- Job: carries a robot's road wheel and turns it from the gearbox.
- Datum: the gearbox's mounting face, z = 0, outward positive.
- Bushes: 6 mm bore, z -6 to 6, with a 12 mm flange at its inner end; 3 mm bore, z -23.1 to -19.1.
- Gear: 5 mm bore, 3 mm wide, fixed to the shaft just behind the front bush.
- Wheel coupler: 6 mm bore, z 8 to 21, with two opposed M3 set screws at z = 12.5.
- A motor's face lies at z = -24. Between the bushes, stay within 3.5 mm of the axis, except for the gear.
- Axial play: 0.5 mm at most in all.
- Load: 55 N across the axis at z = 28.5 when set down hard; 0.28 N m.
- Speed: 200 rpm. 10,000 a year.

The shaft steps down from front to rear, so gear and bushes each reach their place. I turn it from 42CrMo4 bar and grind both journals, 0.04 mm under their bores.

The gear slides over a 4.6 mm neck on to a knurled seat of 5.03 mm and stops at a shoulder at z = -6.2. An E-clip groove starts at z = 6.2. Gear and clip thus hold the shaft on the front bush, with 0.45 mm of play in all.

That groove, 5 mm across, is the most stressed section: 55 x (28.5 - 6.2) / 12.3 = 100 MPa in bending, which this steel carries easily. A clip instead of a solid collar lets the shaft go in from behind.

One set screw needs a face to bear on, so I mill a flat 12 mm long from the outer end, 2.5 mm from the axis. The shaft ends at z = 21, the bottom of the coupler's bore, and at z = -22.7, clear of the motor.

The model, in FreeCAD:

```python
"""Output shaft. The output gear is pressed on the knurled seat, against the shoulder. Gear and clip locate the shaft on the front bush."""

import FreeCAD as App
import Part
from FreeCAD import Vector

GEARBOX_L = 24
BOSS_H = 6
REAR_T = 3.5
FRONT_BUSH, REAR_BUSH = (6, 9, 12), (3, 5, 4)  # stock sintered bushes: bore, outside, length
PRESS, RUN = 0.03, 0.04
SHAFT_END_PLAY = 0.2
SHAFT_D, SHAFT_L, SHAFT_FLAT, FLAT_L = 6, 21, 5.5, 12
SEAT_D, NECK_D, SHAFT_CHAMFER = 5, 4.6, 0.3
CLIP_GROOVE_D = 5
CLIP_GROOVE_W = 0.75
WHEEL_B, PINION_B, GEAR_PAD = 3, 3.5, 0.5  # face widths
SHAFT_SHOULDER_Z = BOSS_H - FRONT_BUSH[2] - SHAFT_END_PLAY
GEAR_Z = [-GEARBOX_L + REAR_T + GEAR_PAD + k * PINION_B for k in range(3)] + [SHAFT_SHOULDER_Z - WHEEL_B]


def half_section(points):
    """A closed (radius, z) outline, to be revolved about Z."""
    outline = [Vector(r, 0, z) for r, z in points]
    return Part.Face(Part.makePolygon(outline + outline[:1]))


SHAFT_END_Z = -GEARBOX_L + 1.3
SHAFT_NECK_Z = SHAFT_END_Z + REAR_BUSH[2]
CLIP_Z = BOSS_H + SHAFT_END_PLAY

journal_r, tail_r, seat_r = (SHAFT_D - RUN) / 2, (REAR_BUSH[0] - RUN) / 2, (SEAT_D + PRESS) / 2
section = half_section([(0, SHAFT_END_Z), (tail_r - SHAFT_CHAMFER, SHAFT_END_Z), (tail_r, SHAFT_END_Z + SHAFT_CHAMFER), (tail_r, SHAFT_NECK_Z),
                        (NECK_D / 2, SHAFT_NECK_Z), (NECK_D / 2, GEAR_Z[3] - 0.5), (seat_r, GEAR_Z[3]), (seat_r, SHAFT_SHOULDER_Z),
                        (journal_r, SHAFT_SHOULDER_Z), (journal_r, SHAFT_L - SHAFT_CHAMFER), (journal_r - SHAFT_CHAMFER, SHAFT_L), (0, SHAFT_L)])
part = section.revolve(Vector(0, 0, 0), Vector(0, 0, 1), 360)

clip_base = Vector(0, 0, CLIP_Z)
clip_groove = Part.makeCylinder(SHAFT_D, CLIP_GROOVE_W, clip_base).cut(
    Part.makeCylinder(CLIP_GROOVE_D / 2, CLIP_GROOVE_W, clip_base))
part = part.cut(clip_groove)

flat = Part.makeBox(SHAFT_D, SHAFT_D, FLAT_L, Vector(SHAFT_FLAT - SHAFT_D / 2, -SHAFT_D / 2, SHAFT_L - FLAT_L))
part = part.cut(flat)

result = part.removeSplitter()
Part.show(result)
```
